Ballast water enters and leaves a model submarine's dry hull through one fitting in the rear wall. Design that fitting.

Datum is the wall's outer face. The wall has an M6 thread right through a 12 mm deep boss. Round its mouth is a seat 10 mm across and 1.15 mm deep, with an O-ring of 6.5 × 1.5 mm. Inside, a silicone hose of 4 mm bore and 6 mm outside must push on from 0.5 mm beyond the boss, and is clipped. Outside, a plastic strainer cap is pressed on; its bore is 6.0 mm at the mouth and 5.84 mm at 8.8 mm depth.

About 230 ml a minute flow either way, and no passage may be tighter than 2 mm. Outside pressure reaches 1 bar, in chlorinated or lake water. 3,000 a year.

One turned piece can hold thread, seal face, hose tail and strainer in line. Free-cutting brass from hexagon bar suits it, nickel plated against the pool water.

The hexagon is 13 mm across flats and 4 mm high. It covers the 10 mm seat and squeezes the O-ring from 1.5 to 1.15 mm, 23%, as it lands on the wall. A 1.5 mm relief under it lets the thread run home.

The 12 mm thread ends with the boss. Then come a 4.2 mm neck, 6 mm long for the clip, and a 4.8 mm barb, which stretches the 4 mm hose.

Outside, a spigot 6 mm across and 6 mm long takes the strainer's tapering bore with a light press.

The waterway is 2.8 mm. At 230 ml a minute the water moves at 0.6 m/s, and 0.7 mm of brass remains at the neck, 1 mm at the relief.

CAD program (build123d, mm):

```python
"""Nipple."""

from build123d import *

NIPPLE_THREAD_L = 12
NIPPLE_BORE = 2.8
HEX_AF, HEX_H = 13, 4


def about_z(points):
    """A body of revolution from (radius, z) corners."""
    with BuildPart() as body:
        with BuildSketch(Plane.XZ):
            Polygon(*points, align=None)
        revolve(axis=Axis.Z)
    return body.part


def nipple_line():
    """Radius and height, from the strainer's spigot over hexagon and M6 thread to the barb."""
    end = -NIPPLE_THREAD_L
    return [(2.6, 10), (3, 9.6), (3, HEX_H)], [(3, 0), (3, end + 0.6), (2.4, end), (2.1, end), (2.1, end - 6), (2.4, end - 6), (1.9, end - 9)]


outside, inside = nipple_line()
with BuildPart() as nipple:
    add(about_z([(0, outside[0][1]), *outside, *inside, (0, inside[-1][1])]))
    with BuildSketch():
        RegularPolygon(HEX_AF / 2, 6, major_radius=False)
    extrude(amount=HEX_H)
    add(about_z([(2.4, 0), (3.5, 0), (3.5, -1.5), (2.4, -1.5)]), mode=Mode.SUBTRACT)  # thread relief
    Hole(NIPPLE_BORE / 2)

result = nipple.part
```
